The back of a rotary indexer's clamp needs a fixed anvil that also keeps coolant out. Measured back from the rear face of the clamp's cylinder, it meets a 172.84 mm register on that cylinder from -4 to 0 mm, a 0.5 mm disc that lies on the face, to be pinched from 76 to 86 mm radius, a brake disc at 0.6 to 1.4 mm that is gripped from 52 to 60 mm radius and needs 0.1 mm of free gap, and a turning ring, 70 mm across and ending at 18.5 mm, with a 70 × 85 × 8 mm lip seal. Up to 40.8 kN presses the brake disc on it, with 125 N m of friction; twelve 6 mm springs, 15 mm long as fitted, stand in piston seats at -6 mm on a 133 mm circle, which also has two 4.3 mm guide holes, each midway between two springs; twelve 6.6 mm holes for M6 screws run through the cylinder on a 162 mm circle, in line with the springs; there is room back to 46 mm, and 400 are made a year.

C45 steel, turned, with register, rim and clamping face in one chucking, because the brake's gap depends on the step between rim and face.

- **Anvil:** 1.0 mm behind the rim. That holds the 0.8 mm brake disc with 0.1 mm free on each side.
- **Relief:** inside 52 mm radius the face drops another 1 mm, so the rest of the brake disc can flex.
- **Strength:** 17 mm of steel lies behind the anvil, and there are holes for twelve M6 screws on a 162 mm circle; 40.8 / 12 = 3.4 kN each.
- **Step at the back:** 6.5 mm deep, so the 6 mm screw heads lie below the rear face.
- **Springs:** twelve pockets, 7.5 mm deep, give the 15 mm fitted length.
- **Guide pins:** two 3.99 mm seats grip 4 mm dowels that keep the piston's seats in line with the pockets.
- **Seal:** an 85 mm bore, 9 mm deep, takes it; ahead of it the cover clears the turning ring by 2 mm. The register goes on with sealant, for its 0.08 mm of play all round would let coolant in to the brake.

The part in OpenSCAD (millimetres):

```openscad
// Rear cover. z runs back from the front of the indexer's faceplate; the rear face of the clamp's cylinder is at CARRIER_FACE, 163.5.

$fn = 96;
eps = 0.01;

GRIP = 0.02;
PIN_OVER = 0.01;
CLEAR = 6.6;  // for M6

REAR_SEAL = [70, 85, 8];
SEAL_TRACK = 7.5;  // from the back of a DIN 3760 seal, 8 wide, to the end of its track
DISC_AT = 164.1;
DISC_T = 0.8;
DISC_GAP = 0.1;
SPRING_DISC_T = 0.5;  // pinched at its rim, it takes the torque on the piston's side without play
GUIDE_PIN = 4;  // two pins, pressed in here and loose in the piston, keep the springs' seats in line, and carry no torque
GRIP_R = 52;  // the discs are gripped from here outwards; the rest of each is free to flex
CARRIER_R = 88.5;
CARRIER_FACE = DISC_AT - DISC_GAP - SPRING_DISC_T;
REGISTER_R = 86.5;
REGISTER_AT = 160;
RING_AT = DISC_AT + DISC_T;
RING_END = 182;
RING_LEAD_IN = 1.5;
ANVIL = RING_AT + DISC_GAP;
RIM_AT = CARRIER_FACE + SPRING_DISC_T;
RIM_END = 175.5;
PISTON_R = 75;
COVER_CIRCLE = 162;
COVER_SCREWS = 12;
SPRING_CIRCLE = 133;
SPRINGS = 12;
SPRING_D = 6;
SPRING_SINK = 7.5;
PIN_SINK = 7.5;
REAR_SEAL_AT = RING_END - RING_LEAD_IN - SEAL_TRACK;
REAR_COVER = [
    [REGISTER_R, REGISTER_AT, 0.3],
    [CARRIER_R, REGISTER_AT, 0.3],
    [CARRIER_R, RIM_END, 1.5],
    [PISTON_R, RIM_END],
    [PISTON_R, RING_END, 1],
    [REAR_SEAL[1] / 2, RING_END, 0.8],
    [REAR_SEAL[1] / 2, REAR_SEAL_AT],
    [37, REAR_SEAL_AT],
    [37, ANVIL + 1],
    [GRIP_R, ANVIL + 1],
    [GRIP_R, ANVIL, 0.3],
    [PISTON_R, ANVIL],
    [PISTON_R, RIM_AT, 0.3],
    [REGISTER_R, RIM_AT]
];

function xy(p) = [p[0], p[1]];

// The point at a distance from a, on the way to b.
function towards(a, b, distance) = a + (b - a) / norm(b - a) * distance;

// The corners of a profile; a third number breaks its corner by so much.
function chamfered(profile) = let (n = len(profile)) [
    for (k = [0 : n - 1])
        let (p = profile[k])
        each len(p) == 3
            ? [for (q = [profile[(k + n - 1) % n], profile[(k + 1) % n]]) towards(xy(p), xy(q), p[2])]
            : [p]
];

module ring(d, count, start = 0) {
    for (k = [0 : count - 1])
        rotate([0, 0, start + 360 * k / count])
            translate([d / 2, 0, 0])
                children();
}

// A blind reamed hole that a dowel is pressed into, upwards from z = 0.
module pin_seat(pin, depth) {
    r = (pin + PIN_OVER - GRIP) / 2;
    core = r - 0.05;
    drilled = depth + 1;
    rotate_extrude()
        polygon([
            [0, -eps],
            [r, -eps],
            [r, depth],
            [core, depth],
            [core, drilled],
            [0, drilled + core * tan(20)]
        ]);
}

difference() {
    rotate_extrude($fn = 360)
        polygon(chamfered(REAR_COVER));

    // cover screws
    translate([0, 0, RIM_AT - eps])
        ring(COVER_CIRCLE, COVER_SCREWS, 180 / COVER_SCREWS)
            cylinder(d = CLEAR, h = RIM_END - RIM_AT + 2 * eps);

    // spring pockets
    translate([0, 0, ANVIL - eps])
        ring(SPRING_CIRCLE, SPRINGS, 180 / SPRINGS)
            cylinder(d = SPRING_D + 0.5, h = SPRING_SINK + eps);

    // guide pins
    translate([0, 0, ANVIL])
        ring(SPRING_CIRCLE, 2)
            pin_seat(GUIDE_PIN, PIN_SINK);
}
```
